- Carries a ducted thruster under the stern, and slides so that it can be raised for the beach.
- Datum: the post's foot, on the floor of the duct's socket. The socket is 28 mm deep with a 25.1 mm bore, and an M5 screw enters from each side at 14 mm.
- Clamp on the boat: bore 25 mm, 44 mm high. Its middle is 64 mm above the foot when raised and 254 mm when lowered.
- An M4 key screw in the middle of the clamp, on one side of the boat, must keep the thruster straight and end its travel.
- Thrust: 150 N fore or aft, 76 mm below the foot.
- Grounding: 340 N aft, 173 mm below the foot.
- Sea water and sand; moved by hand.
- 50 a year.

Lowered, the post is held 232 mm above its foot, at the clamp's lower edge. Thrust gives 150 × 308 = 46 N m there and grounding 340 × 405 = 138 N m. A 24.9 mm tube with a 17 mm bore sees 39 and 116 MPa, which suits 6061-T6.

It starts as inch tube, is chamfered at both ends, and is ground centreless to 24.9 mm. That leaves 0.1 mm in the clamp: it slides with sand about, and still grips when the clamp closes. Anodising protects the surface.

One slot does the guiding. It is 4.2 mm wide for the M4 key screw and 194 mm long, which gives 190 mm of travel with a stop at each end. It pierces only one side wall. Thrust bends the post fore and aft, so the slot lies where bending stress is lowest. At 281 mm long, the post still fills the clamp when lowered, with 5 mm to spare. Threads across the foot take the duct's screws.

The model, in build123d:

```python
"""Thruster post. The clamp's key screw runs in its slot, which keeps the thruster straight and ends its travel."""

import functools
from build123d import *

UP = (0, 0, 1)
PORT = (1, 0, 0)
ON_BASE = (Align.CENTER, Align.CENTER, Align.MIN)
POST_D = 25
POST_PLAY = 0.1
POST_BORE = 17
POST_TOP = 479
CLAMP_Z = 262
POST_DROP = 190
POST_KEY = 4
PROP_Z = 122
DUCT_R = 74
SOCKET_H = 28
POST_FOOT = PROP_Z + DUCT_R + 2
POST_SCREW_Z = POST_FOOT + SOCKET_H / 2


def facing(point, way, x_dir=None):
    """The place at point whose z looks that way."""
    return Plane(point, x_dir=x_dir, z_dir=way).location


def cut_round(outline, spots, face):
    """Cuts a hole of that (radius, depth) outline at each spot of a face that looks the given way."""
    tool = Solid.revolve(Face(Wire.make_polygon([(r, 0, -z) for r, z in [(0, outline[0][1]), *outline, *[(0, outline[-1][1])] * bool(outline[-1][0])]])), 360, Axis.Z)
    add([facing(spot, face) * tool for spot in spots], mode=Mode.SUBTRACT)


def drilled(d, depth, spots, face=UP):
    cut_round([(d / 2, 0), (d / 2, depth)], spots, face)


@functools.cache
def ring(bore, d, length):
    with BuildPart() as part:
        Cylinder(d / 2, length, align=ON_BASE)
        Hole(bore / 2)
    return part.part


POST_SLOT_Z, POST_SLOT_W = CLAMP_Z - POST_FOOT + POST_DROP / 2, POST_KEY + 0.2

with BuildPart() as part:
    add(ring(POST_BORE, POST_D - POST_PLAY, POST_TOP - POST_FOOT))
    chamfer(part.edges().filter_by(GeomType.CIRCLE).group_by(SortBy.RADIUS)[-1], 0.8)
    drilled(5, POST_D, [(POST_D / 2, 0, POST_SCREW_Z - POST_FOOT)], PORT)
    with BuildSketch(Plane.YZ):
        with Locations((0, POST_SLOT_Z)):
            SlotOverall(POST_DROP + POST_KEY, POST_SLOT_W, rotation=90)
    extrude(amount=POST_D, mode=Mode.SUBTRACT)

result = part.part
```
